- Front half of the housing for a prosthetic knee's controller; a lid from behind completes it. It keeps rain and sweat off the board.
- Datum: the board's front face and centre; x across, y up, z to the rear.
- Board: 46 × 80 × 1.6 mm, four holes for M2.5 screws at x = ±19, y = -27 and 36. The same screws hold board and case to 7 mm bosses on the metal frame in front.
- Lid joint at z = 3.1, the plane of the leads.
- Five leads leave downward: 1.8 mm at x = -6.8, 2.4 at -16.6, 2.2 at 17.6, 1.8 at 8.2, 1.6 at 0.4. One of 1.6 mm leaves upward at x = -10. Their plugs need about 8 mm behind them to gather the cores.
- A lithium battery sits close by.
- 1,000 a year.

Flame-retardant PC-ABS suits a housing with a lithium battery beside it. The shape is a shallow tray with many small details, so it is injection moulded.

Inside it measures 47.6 × 98 mm. The extra 9 mm at each end of the board gives the leads' cores room to gather behind the plugs. The walls are 1.5 mm with 1.5° of draft, and the whole tray is 5.4 mm deep.

Four pads, 5 mm across and 0.8 mm high, lift the board off the floor, so its solder joints have room. The screws pass through 2.8 mm holes in these pads. The case is bedded on the frame's bosses in sealant, which closes the holes as well.

The edge lies in the plane of the leads. Each lead therefore drops into a half-round notch 0.2 mm wider than its sheath, and the lid brings the other half. Sealant fills the gap, and no plug has to be threaded through a hole.

CAD program (CadQuery, mm):

```python
"""Board case."""

import cadquery as cq

CAST_DRAFT = 1.5
BOARD_T = 1.6
BOARD_CORNER = 2
BOARD_Y = 24.5
BOARD_HOLES = [(x, y) for x in (-19, 19) for y in (-27, 36)]
CASE_W = 47.6
CASE_L = 98
CASE_WALL = 1.5
CASE_UNDER = 0.8
LEAD_PLAY = 0.2  # round each sheath in the wall, for the sealant
LID_RIB_Y = 41.2
SOCKETS = {"J1": (-6.8, -36.5, 3, -1), "J2": (-16.6, -36.5, 8, -1), "J3": (17.6, -36.5, 6, -1), "J4": (8.2, -36.5, 4, -1), "J5": (0.4, -36.5, 2, -1), "J6": (-10, 36.5, 4, 1)}
LOOM_Y = BOARD_Y - BOARD_T - 1.5
LEADS = {"J1": 1.8, "J2": 2.4, "J3": 2.2, "J4": 1.8, "J5": 1.6, "J6": 1.6}  # diameter of each sheathed lead

CASE_SPLIT = BOARD_Y - LOOM_Y  # case and lid meet in the plane of the leads


def case_shapes(way, deep):
    """Half of the board's housing, standing on the split and reaching that way, and its hollow."""
    shapes = []
    for wall in (CASE_WALL, 0):
        outline = cq.Sketch().rect(CASE_W + 2 * wall, CASE_L + 2 * wall).vertices().fillet(BOARD_CORNER + wall).reset()
        shapes.append(
            cq.Workplane("XY", origin=(0, 0, CASE_SPLIT))
            .placeSketch(outline)
            .extrude(way * (deep + wall), taper=CAST_DRAFT)
        )
    return shapes


whole, hollow = case_shapes(-1, CASE_SPLIT + CASE_UNDER)
case = whole.cut(hollow)

length = CASE_L / 2 + CASE_WALL - LID_RIB_Y + 1
for name, (x, _, _, mouth) in SOCKETS.items():
    lead_way = (
        cq.Workplane("XZ", origin=(x, mouth * (LID_RIB_Y - 0.5), CASE_SPLIT))
        .circle((LEADS[name] + LEAD_PLAY) / 2)
        .extrude(-mouth * length)
    )
    case = case.cut(lead_way)

posts = cq.Workplane("XY").pushPoints(BOARD_HOLES).circle(2.5).extrude(-CASE_UNDER)
holes = cq.Workplane("XY").pushPoints(BOARD_HOLES).circle(1.4).extrude(CASE_SPLIT, both=True)
case = case.union(posts).cut(holes)

result = case
```
